- Bracket that carries an engine mount inboard of a subframe's rail and steadies the front arm's pocket.
- Datum: rail axis at the knee; x outboard, y forward, z toward the road. The rail is about 45 × 45 mm here.
- Mount plate: closes the bracket's body side on a 32° slope from x = −22, z = −22.5, rising toward the road as it runs inboard. Load 3.6 kN at x = −85.
- Arm pocket: a tub standing on the rail, its rim resting at z = 94. Outer faces at y = −37.4 and 39; it reaches inboard to about x = −75.
- Pivot bolt lengthwise at x = −8, z = 72. Its M12 nut, 22 mm over corners, goes on the tub's rear face from behind.
- Stay outboard of x = −186 for the sump.
- Dip painted; road salt.
- 200,000 a year per hand.

The tub's rim sets a flat crown at z = 94, and the mount plate sets a sloping underside. Between them I need walls, so this is a hood of 3.04 mm S355MC, roughly triangular, with its tip pointing inboard. If the rear wall alone carries the bump, it sees 3,600 × 58 mm over 6,500 mm³, about 32 MPa beside the rail.

Forming is the hard part. At the rear inner corner the wall is 60 mm deep round a 12 mm radius, and the tip is sharper still. A 6 mm slot parts the walls at each corner, so they fold instead of being drawn; the mount plate ties them together again. I still estimate 19% thinning, to be confirmed in the die.

The crown has a window for the tub, and the front wall stops at it. A 25 mm hole in the rear wall lets the nut in. Both walls are notched to fit the rail.

CAD program (FreeCAD, mm):

```python
"""Shelf right, as seen from ahead of the car: with the brief's axes it fits the car's left side."""

import FreeCAD as App
import Part
from FreeCAD import Vector
from math import atan2, copysign, degrees, radians, sin, tan

PLATE = 3.04
FIT = 0.1
DRAFT = 3  # of the deep pressings' walls
LEAN = tan(radians(DRAFT))
POCKET = 70.4  # clamping width for an arm bush with a 70 tube on an M12 bolt
TOE = 6
RAIL_H, RAIL_IN, RAIL_R = 22.5, -22.5, 8  # half depth and inner wall ahead of the knee
RISE, END_H, END_W = 28, 20, 20.5  # it steps toward the road; half depth and half width of its rear end
LEDGE, LEDGE_R, EASE = 10, 6.5, 2.6  # the ledge inboard of the crease, and the tangent of the crease's two blends
NO_CREASE, CREASE, SHOULDER = (6, 0.3, 0), (5, 5, 0), (13, 10, 7.5)  # run and drop of the crease, and the ledge's fall to the inner wall
RAIL_ROWS = [  # y, inner wall, outer wall, middle plane, half depth, crease
    *[(y, y * tan(radians(TOE)) - END_W, y * tan(radians(TOE)) + END_W, RISE, END_H, *NO_CREASE) for y in (-322, -300, -280)],
    (-240, -42, -3, RISE, END_H, *NO_CREASE), (-205, -37, -0.5, 23, 20, *CREASE), (-160, -35, 3, 13, 21, *CREASE),
    (-110, -32, 9, 3, 22, *CREASE), (-62, -27, 17.5, 0, RAIL_H, *CREASE), (-4, RAIL_IN, 22.5, 0, RAIL_H, *CREASE),
    *[(y, RAIL_IN, outer, 0, RAIL_H, *SHOULDER) for y, outer in ((44, 21.5), (102, 17.5))],
    *[(y, RAIL_IN, 11.5, 0, RAIL_H, *NO_CREASE) for y in (150, 230)]]
SEAM = 3.5
EMBOSS = 2  # height of the pad
SHELF_H, SHELF_R, SHELF_FRONT, SHELF_REAR, STUB = 94, 8, 21, -53, 18
SHELF_FLARE = (SHELF_H - SHELF_R) * LEAN
SHELF_PLAN = [(STUB, SHELF_REAR, 9.5), (STUB, -39, 9.5), (-6, -15, 20), (-6, SHELF_FRONT, 10), (-168, SHELF_FRONT, 10), (-112, SHELF_REAR, 12)]
SEAT_FROM = -22
SEAT_SLOPE = 32
SHELF_SIDE = [(-175, 100), (-175, (175 + SEAT_FROM) * tan(radians(SEAT_SLOPE)) - RAIL_H), (SEAT_FROM, -RAIL_H), (0, 20), (40, 20), (40, 100)]
SHELF_HOLES = [(-125, -2, 15), (-102, -23, 9), (-86, 4, 7)]
SHELF_SLOT, SHELF_PAD = (-121, 11.5, 16, 5), (*SHELF_HOLES[1][:2], 15, 4)  # the pad's x, y, width and corner radius
RELIEF_W, RELIEF_LONG, RELIEF_R = 6, 60, 2.5  # a slot parts the walls at both inner corners, so that they fold without a draw
RELIEF_AT = (12, -110)  # y of the one at the tip, x of the rear one
PIVOT_X, PIVOT_Z, NUT_WINDOW = -8, 72, 25  # for an arm eye of 62 and an M12 x 90 bolt
CHEEK_FRONT = 36
POCKET_R = 8
CHEEK_REAR = CHEEK_FRONT - POCKET
CHEEK_BACK = CHEEK_REAR - PLATE
SHELF_WINDOW = [(40, CHEEK_BACK - FIT), (11, CHEEK_BACK - FIT), (8, -42, 3), (-54, -42, 22), (-81, -9.5, 22), (-70.5, SHELF_FRONT - 3), (40, SHELF_FRONT - 3)]
SHELF_GATE = [(-71, 100), (-66, 88), (-61, RAIL_H, POCKET_R), (-14, RAIL_H), (-14, -30), (40, -30), (40, 100)]  # its front wall ends at the tub


def bends(corners, z=0):
    """The start, middle, end and centre of the arc at each corner, (x, y) or (x, y, radius)."""
    arcs = []
    for a, b, c in zip([corners[-1], *corners[:-1]], corners, [*corners[1:], corners[0]]):
        radius = b[2] if len(b) > 2 else 0
        corner = Vector(b[0], b[1], z)
        u, v = ((Vector(p[0], p[1], z) - corner).normalize() for p in (a, c))
        half = u.getAngle(v) / 2
        reach = radius / tan(half)
        inward = (u + v).normalize()
        centre = corner + inward * (radius / sin(half))
        arcs.append((corner + u * reach, centre - inward * radius, corner + v * reach, centre))
    return arcs


def rounded(corners, z=0):
    """The face with these corners, (x, y) or (x, y, radius)."""
    arcs = bends(corners, z)
    edges = []
    for (start, middle, end, _), following in zip(arcs, arcs[1:] + arcs[:1]):
        if start.distanceToPoint(end) > 1e-6:
            edges.append(Part.Arc(start, middle, end).toShape())
        if end.distanceToPoint(following[0]) > 1e-6:
            edges.append(Part.LineSegment(end, following[0]).toShape())
    return Part.Face(Part.Wire(edges))


def across(corners, start, end):
    """The prism with these corners, (x, z), from one y to another."""
    face = rounded(corners).rotated(Vector(0, 0, 0), Vector(1, 0, 0), 90).translated(Vector(0, start, 0))
    return face.extrude(Vector(0, end - start, 0))


def oblong(x, y, width, height, radius):
    return [(x + i * width / 2, y + j * height / 2, radius) for i, j in ((-1, -1), (1, -1), (1, 1), (-1, 1))]


def inset_run(corners, inset):
    """The inner corners of a clockwise run, moved inward with their radii; those of an anticlockwise run move outward."""
    run = []
    for a, b, c in zip(corners, corners[1:], corners[2:]):
        u, v = (Vector(q[0] - p[0], q[1] - p[1], 0).normalize() for p, q in ((a, b), (b, c)))
        shift = (u + v) * (inset / (1 + u.dot(v)))
        run.append((b[0] + shift.y, b[1] - shift.x, b[2] + inset * copysign(1, u.cross(v).z)))
    return run


def drafted(foot, z, height, draft):
    """The solid on an anticlockwise foot with rounded corners, its walls leaning inward by the draft."""
    crown = inset_run([foot[-1], *foot, foot[0]], -height * tan(radians(draft)))
    low, high = bends(foot, z), bends(crown, z + height)
    faces = [rounded(foot, z), rounded(crown, z + height)]
    for i, (start, _, end, centre) in enumerate(low):
        top_start, _, top_end, _ = high[i]
        following = (i + 1) % len(low)
        u, v = start - centre, end - centre
        faces.append(Part.LineSegment(start, top_start).toShape().revolve(centre, u.cross(v), degrees(u.getAngle(v))))
        faces.append(Part.Face(Part.makePolygon([end, low[following][0], high[following][0], top_end, end])))
    return Part.Solid(Part.Shell(faces))


def rail_at(y):
    """The rail's sizes at y, on curves that pass through its rows and never overshoot them."""
    rates = [[(v - u) / (b[0] - a[0]) for u, v in zip(a, b)] for a, b in zip(RAIL_ROWS, RAIL_ROWS[1:])]
    slopes = [rates[0], *([2 * p * q / (p + q) if p * q > 0 else 0 for p, q in zip(a, b)] for a, b in zip(rates, rates[1:])), rates[-1]]
    k = sum(row[0] < y for row in RAIL_ROWS[1:-1])
    step = RAIL_ROWS[k + 1][0] - RAIL_ROWS[k][0]
    t = (y - RAIL_ROWS[k][0]) / step
    return [a + t * t * (3 - 2 * t) * (b - a) + t * (1 - t) * step * ((1 - t) * p - t * q)
            for a, b, p, q in zip(*RAIL_ROWS[k:k + 2], *slopes[k:k + 2])][1:]


def rail_half(sizes, inset):
    """Corners (x, z) of the half toward the road, with the crease, crown up."""
    inner, outer, middle, high, run, drop, fall = sizes
    high += SEAM
    ledge, crease = atan2(fall, LEDGE), atan2(drop, run)
    x, z = inner + (high - drop - fall) * LEAN, high - drop
    shoulder = [(x, z - fall, LEDGE_R), (x + LEDGE, z, EASE / tan((crease - ledge) / 2)), (x + LEDGE + run, high, EASE / tan(crease / 2))]
    crown = inset_run([(inner, 0), *shoulder, (outer - high * LEAN, high, RAIL_R), (outer, 0)], inset)
    return [(x, z + middle - SEAM, r) for x, z, r in ((inner + inset, 0, 0), *crown, (outer - inset, 0, 0))]


def rail_notch(*stations):
    """A notch that takes the rail's inner wall and crown at these y."""
    inner, outer, *others = zip(*map(rail_at, stations))
    crown = rail_half([min(inner), max(outer), *map(min, others)], -FIT)
    return [(crown[0][0] + RAIL_H * LEAN, -RAIL_H - SEAM), *crown]


FRONT_NOTCH, REAR_NOTCH = rail_notch(SHELF_FRONT, SHELF_FRONT + 6), rail_notch(SHELF_REAR - 6, SHELF_REAR + 10)
TIP_RELIEF, REAR_RELIEF = (oblong(at, SHELF_H - SHELF_R - RELIEF_LONG / 2, RELIEF_W, RELIEF_LONG, RELIEF_R) for at in RELIEF_AT)


def edges_at(shape, z):
    return [edge for edge in shape.Edges if abs(edge.CenterOfMass.z - z) < 0.1]


def shelf_form(inset):
    """The solid under the drawn sheet, inset from its outer skin, with the pad raised on its crown."""
    crown = SHELF_H - inset
    foot = inset_run([SHELF_PLAN[-1], *SHELF_PLAN, SHELF_PLAN[0]], SHELF_FLARE + RAIL_H * LEAN - inset)
    form = drafted(foot, -RAIL_H, crown + RAIL_H, DRAFT)
    form = form.makeFillet(SHELF_R - inset, edges_at(form, crown))

    # the pad's walls stand at 45 degrees
    x, y, width, radius = SHELF_PAD
    grow = EMBOSS - inset * tan(radians(22.5))
    pad = drafted(oblong(x, y, width + 2 * grow, width + 2 * grow, radius + grow), crown, EMBOSS, 45)
    pad = pad.rotated(Vector(x, y, 0), Vector(0, 0, 1), 45)
    pad = pad.makeFillet(1 + PLATE - inset, edges_at(pad, crown + EMBOSS))

    form = form.fuse(pad).removeSplitter()
    around_pad = [edge for edge in edges_at(form, crown)
                  if abs(edge.CenterOfMass.x - x) < width and abs(edge.CenterOfMass.y - y) < width]
    return form.makeFillet(1 + inset, around_pad)


def make_shelf():
    shelf = shelf_form(0).cut(shelf_form(PLATE))
    for x, y, d in SHELF_HOLES:
        shelf = shelf.cut(Part.makeCylinder(d / 2, 125, Vector(x, y, 0)))

    shelf = shelf.common(across(SHELF_SIDE, -100, 100))
    shelf = shelf.cut(rounded(SHELF_WINDOW, -100).extrude(Vector(0, 0, 200)))

    x, y, length, width = SHELF_SLOT
    slot = rounded(oblong(x, y, length, width, width / 2), SHELF_H - SHELF_R)
    shelf = shelf.cut(slot.extrude(Vector(0, 0, SHELF_R)))

    for opening in (SHELF_GATE, FRONT_NOTCH):
        front = SHELF_FRONT - SHELF_R
        shelf = shelf.cut(across(opening, front, front + 30))

    for opening in (REAR_NOTCH, REAR_RELIEF):
        shelf = shelf.cut(across(opening, 0, -100))
    shelf = shelf.cut(Part.makeCylinder(NUT_WINDOW / 2, 100, Vector(PIVOT_X, 0, PIVOT_Z), Vector(0, -1, 0)))

    tip = rounded(TIP_RELIEF).rotated(Vector(0, 0, 0), Vector(1, 1, 1), 120)  # x, y to y, z
    return shelf.cut(tip.extrude(Vector(-200, 0, 0))).removeSplitter()


result = make_shelf()
Part.show(result)
```
